A motor's front bearing sits loose when the aluminium round it warms up. This part must then hold the outer ring still, both axially and against creep.

Zero is the hub's rear face. The bearing's outer ring is 72 mm across, with 1 mm edge chamfers, and stands 0.25 mm proud of that face. Inside 62 mm lie the bearing's shield and inner ring, which must stay free. A shaft collar 45 mm across turns in the middle. The hub has four M5 threads, 10 mm deep, on an 85 mm circle at 90° spacing; the screws are 12 mm long. The surrounding bore is 123 mm.

The shaft can push the ring rearward with 200 N, at up to 120 °C. Yearly need is 4,000, and there is no money for a tool.

With no tool allowed, a flat part is the obvious choice: 4 mm S355 plate, laser cut, tumbled and zinc plated. Nothing on it needs machining.

The 64 mm hole leaves 1 mm all round beyond the ring's 62 mm shoulder, so the plate touches only the outer ring. Allowing for the ring's chamfer, it bears on a band about 3 mm wide.

The bearing's 0.25 mm of protrusion means that the plate meets the ring before the hub, so tightening the screws clamps the bearing. I expect 3 kN or more, against a 200 N push; the clamp force is to be tested. Each screw reaches 7.75 mm into the hub. The outside is 100 mm, which leaves 4.75 mm of plate beyond the 5.5 mm holes.

The model, in FreeCAD:

```python
"""Bearing cap. z = 0 is the face that meets the bearing's ring, 0.25 mm behind the hub's rear face before tightening; z points rearward."""

import FreeCAD as App
import Part
from FreeCAD import Vector
from math import cos, radians, sin

CLEARANCE = {4: 4.5, 5: 5.5, 6: 6.6}
CAP_D = 100
CAP_BORE = 64
CAP_T = 4
CAP_CIRCLE = 85
CAP_THREAD = 5


def polar(radius, angle):
    return radius * cos(radians(angle)), radius * sin(radians(angle))


DIAGONALS = (45, 135, 225, 315)
CAP_SPOTS = [polar(CAP_CIRCLE / 2, a) for a in DIAGONALS]

cap = Part.makeCylinder(CAP_D / 2, CAP_T)
cap = cap.cut(Part.makeCylinder(CAP_BORE / 2, CAP_T))
for x, y in CAP_SPOTS:
    cap = cap.cut(Part.makeCylinder(CLEARANCE[CAP_THREAD] / 2, CAP_T, Vector(x, y, 0)))

result = cap
Part.show(result)
```
